Design the top frame member of an outward-folding patio door, 2426 mm long and at most 100 mm deep, meeting a jamb of the same profile at 45 degrees at each end. Measured from the wall face and the indoor face: the leaves' top edges lie at 47 mm and the leaves fill 25 to 89 mm of depth; two 22.4 mm guide rollers run centred at 57 mm depth, with their axle heads reaching up to 28.4 mm; an 11.1 mm bolt tip, its axis at 62.8 mm depth, reaches up to 28 mm, has an 8 mm taper, and pushes outdoors with 650 N in a gale. A lip seal with a 5 x 2.2 mm foot and a 2.4 mm neck sits at 52 mm, 4 mm indoors of the leaf. A rubber head seal clips in outdoors of the track; its foot, 13.4 x 4 mm, fills 73.5 to 86.9 mm of depth, 27 to 31 mm from the wall face. Corner cleats of 12.5 x 40.8 mm, centred at 22.75 and 66.25 mm depth, have M5 threads 50 mm from the head's ends. A 6 x 30 mm stop pin, in a rubber buffer 15 mm thick and 22 mm long, crosses the rollers' path at 35 mm, 924 mm right of centre as seen from indoors. It is screwed to a lintel outdoors; 2,000 a year.

The head needs one constant section with a track, a stop and a seal slot, so it is extruded in 6063-T6, mitred, drilled in a jig and anodised. The jambs can come from the same die.

The track is 23 mm wide, which gives the rollers 0.3 mm a side. Its floor lies 22 mm from the wall face, 6.4 mm clear of the axle heads. The outer track wall takes the bolt. It is 3.6 mm thick and stands free from 27 to 42 mm; the tip's full diameter bears at about 39 mm, 12 mm above the root. The round tip touches the wall along a line, and its load spreads at 45 degrees to either side, over some 24 mm of length at the root: 6 x 650 x 12 / (24 x 3.6²) gives 150 MPa, against a yield of 170.

Indoors, the stop is 57 mm high, so it backs the seal. Two closed chambers, 13 mm deep, take corner cleats. Six countersunk fixings, 425 mm apart, go up through the section to the lintel, and a cross hole holds the stop pin.

The part in CadQuery (millimetres):

```python
"""Head. x runs down from the wall face, y outdoors from the indoor face, z from mid-length to the right as seen from indoors."""

from math import cos, radians, sin, sqrt
import cadquery as cq

FRAME_W, FRAME_H, FRAME_D, FRAME_FACE = 2426, 2019, 89, 57
LEAF_W = 768
LEAF_H = 1925
LEAF_T = 64
GAP = 6
WALL = 2
LEAF_Y = FRAME_D - LEAF_T
LEAF_IN = (FRAME_H - LEAF_H) / 2
FOOT, BASE, TRACK_FLOOR, TRACK_TOP, UPSTAND = 4, 19, 22, 42, 21
TRACK_Y, TRACK_W = LEAF_Y + LEAF_T / 2, 23
SEAL_X, FIXING_Y, FIXING_IN, SCREW_RIB_T = 52, 33, 150, 6
FRAME_SCREW_IN = 50
CHAMBERS_Y = (22.75, 66.25)
LEDGE = 14
LEDGE_T = 3
KNUCKLE_OUT = 9
FLAP_SCREW_Y = 10.2
ROLLER_D = 22.4
ROLLER_PITCH = 36
BUFFER_D = 15
BUFFER_IN = 35
BUFFER_PIN_D = 6
BUFFER_PIN_L = 30
FOLD = 168


def frame_bar(length):
    """The section that head and jambs share; on a jamb, the solid rib outdoors of the track takes the hinge screws."""
    near, far, back = TRACK_Y - TRACK_W / 2, TRACK_Y + TRACK_W / 2, FRAME_D - WALL
    flange, roof = LEAF_IN - GAP, TRACK_TOP - 2.5
    ledge = flange - LEDGE
    outline = [
        (0, 0), (FRAME_FACE, 0), (FRAME_FACE, UPSTAND),
        # seal slot
        (SEAL_X + 1.3, UPSTAND), (SEAL_X + 1.3, UPSTAND - 1.6),
        (SEAL_X + 2.6, UPSTAND - 1.6), (SEAL_X + 2.6, UPSTAND - 4),
        (SEAL_X - 2.6, UPSTAND - 4), (SEAL_X - 2.6, UPSTAND - 1.6),
        (SEAL_X - 1.3, UPSTAND - 1.6), (SEAL_X - 1.3, UPSTAND),
        # track
        (TRACK_TOP, UPSTAND), (TRACK_TOP, near), (TRACK_FLOOR, near),
        (TRACK_FLOOR, far), (TRACK_TOP, far), (TRACK_TOP, far + 3.6),
        # holds the head seal
        (ledge + 5, far + 3.6), (ledge + 5, far + 4.8),
        (ledge + 3.5, far + 4.8), (ledge + 3.5, far + 3.6),
        (ledge, far + 3.6), (ledge, back), (flange, back), (flange, FRAME_D), (0, FRAME_D),
        # the recesses between the feet
        (0, back), (FOOT, back), (FOOT, near), (0, near),
        (0, near - WALL), (FOOT, near - WALL), (FOOT, WALL), (0, WALL),
    ]
    # the chambers of the cleats
    front_chamber = [
        (FOOT + WALL, WALL), (BASE, WALL), (BASE, near - WALL), (FOOT + WALL, near - WALL),
    ]
    rib_end = FRAME_D - FLAP_SCREW_Y + 5
    back_chamber = [
        (FOOT + WALL, near), (BASE, near), (BASE, rib_end),
        (ledge - LEDGE_T, rib_end), (ledge - LEDGE_T, back), (FOOT + WALL, back),
    ]
    # the hollow under the upstand, with the rib for the fixing screws
    hollow = [
        (BASE + WALL, WALL), (FRAME_FACE - WALL, WALL), (FRAME_FACE - WALL, UPSTAND - 6),
        (SEAL_X - 4.5, UPSTAND - 6), (SEAL_X - 4.5, UPSTAND - WALL), (roof, UPSTAND - WALL),
        (roof, FIXING_Y - 5), (TRACK_TOP - SCREW_RIB_T, FIXING_Y - 5),
        (TRACK_TOP - SCREW_RIB_T, FIXING_Y + 5), (roof, FIXING_Y + 5),
        (roof, near - WALL), (BASE + WALL, near - WALL),
    ]
    return (
        cq.Workplane("XY", origin=(0, 0, -length / 2))
        .polyline(outline).close()
        .polyline(front_chamber).close()
        .polyline(back_chamber).close()
        .polyline(hollow).close()
        .extrude(length)
        .edges("|Z")
        .edges(cq.selectors.NearestToPointSelector((FRAME_FACE, 0, 0)))
        .fillet(1)
    )


JAMB_PIN = cq.Vector(FRAME_W / 2 - LEAF_IN + GAP / 2, FRAME_D + KNUCKLE_OUT)
FOLD_PIN = cq.Vector(JAMB_PIN.x - LEAF_W - GAP, LEAF_Y - KNUCKLE_OUT)
SWING_PIN = cq.Vector(FOLD_PIN.x - LEAF_W - GAP, JAMB_PIN.y)
STEM = cq.Vector(SWING_PIN.x, TRACK_Y)
ARM = STEM - FOLD_PIN
FOLDED_ARM = cq.Vector(
    ARM.x * cos(radians(FOLD)) - ARM.y * sin(radians(FOLD)),
    ARM.x * sin(radians(FOLD)) + ARM.y * cos(radians(FOLD)),
)
FOLDED_SPAN = (JAMB_PIN - FOLD_PIN - FOLDED_ARM).Length
TRAVEL = JAMB_PIN.x - sqrt(FOLDED_SPAN ** 2 - (JAMB_PIN.y - STEM.y) ** 2) - STEM.x
BUFFER_X = STEM.x + TRAVEL + (ROLLER_PITCH + ROLLER_D + BUFFER_D - 0.5) / 2
BUFFER_PIN_Y = TRACK_Y + BUFFER_PIN_L / 2

length = FRAME_W
fixings = 6
pitch = (length - 2 * FIXING_IN) / (fixings - 1)
corner_points = [(y, end * (length / 2 - FRAME_SCREW_IN)) for end in (-1, 1) for y in CHAMBERS_Y]
fixing_points = [(FIXING_Y, FIXING_IN - length / 2 + k * pitch) for k in range(fixings)]

# both ends are mitred at 45 degrees, longest at x = 0
mitre = (
    cq.Workplane("XZ")
    .polyline([(-1, -length / 2 - 1), (length / 2, 0), (-1, length / 2 + 1)])
    .close()
    .extrude(FRAME_D + 1, both=True)
)

piece = frame_bar(length).intersect(mitre)

# corner screws
piece = (
    piece.copyWorkplane(cq.Workplane("YZ", origin=(FOOT + WALL, 0, 0)))
    .pushPoints(corner_points)
    .hole(5.5, WALL)
)

# countersunk fixings
piece = (
    piece.copyWorkplane(cq.Workplane("YZ", origin=(TRACK_TOP, 0, 0)))
    .pushPoints(fixing_points)
    .cskHole(6.5, 12, 90, depth=TRACK_TOP - FOOT)
)

# buffer pin
piece = (
    piece.copyWorkplane(cq.Workplane("ZX", origin=(0, FRAME_D, 0)))
    .pushPoints([(BUFFER_X, BUFFER_IN)])
    .hole(BUFFER_PIN_D, FRAME_D - BUFFER_PIN_Y + BUFFER_PIN_L)
)

result = piece
```
